- Bearing for a cart axle that rocks ±2° on a fixed pin, over an uneven floor.
- The pin is 79.98 mm in diameter. The axle's boss has a bore of 92 and is 148 long, with one bearing at each end.
- The boss hangs between two cheeks, 160 apart.
- Radial load: 72 kN on each bearing. Along the pin, 46 kN in either direction when the wheels strike an edge.
- Grease leaves the pin through a 6 mm hole, 19 mm from the boss's middle, and must reach both bearings.
- Slow, rare movement; dust and water.
- 80 a year.

Small, slow swings under high load call for greased bronze, not rollers. Each bush reaches 50 mm into the boss and ends in a flange of 120 x 5.5 mm. The pin bears on 55.5 mm, so 72 kN press with 16 MPa. The flange takes the 46 kN along the pin at about 8 MPa. Two flanges and the boss add up to 159 mm, which leaves 1 mm between the cheeks.

Two bushes leave 48 mm free in the middle of the boss. The pin's grease hole opens there, and the chamber feeds both.

The outside is 92.08 mm, pressed in with 0.08. That closes the bore by about 0.07, so it is turned to 80.13 and ends with 0.08 of running play. Turning from cast tube needs no tooling, which suits 80 a year, though over two thirds of the bronze goes to chips: a bush of 1 kg takes more than 3 kg of tube.

CAD program (FreeCAD, mm):

```python
"""Rocker bush. z = 0 is the boss's end face, 74 from the boss's middle; +z points out to the cheek."""

import FreeCAD as App
import Part
from FreeCAD import Vector

PRESS, RUN = 0.08, 0.15  # a bush's oversize, which closes its bore by 0.07, and how much wider than its pin it is turned
SLIP = 0.02
ROCKER_D = 80
BOSS_BORE = 92
THRUST_T = 5.5
ROCKER_SEAT = ROCKER_D - SLIP  # H7/g6 in the cheeks

start = -50
edge = 1  # chamfer on each edge that stands out
body_r = (BOSS_BORE + PRESS) / 2
flange_r = 120 / 2
bore_r = (ROCKER_SEAT + RUN) / 2

outside = [
    (body_r - edge, start),
    (body_r, start + edge),
    (body_r, 0),
    (flange_r - edge, 0),
    (flange_r, edge),
    (flange_r, THRUST_T - edge),
    (flange_r - edge, THRUST_T),
]
inside = [
    (bore_r + edge, start),
    (bore_r, start + edge),
    (bore_r, THRUST_T - edge),
    (bore_r + edge, THRUST_T),
]

points = [Vector(r, 0, z) for r, z in outside + inside[::-1]]
half_section = Part.Face(Part.makePolygon(points + points[:1]))

result = half_section.revolve(Vector(0, 0, 0), Vector(0, 0, 1), 360)
Part.show(result)
```
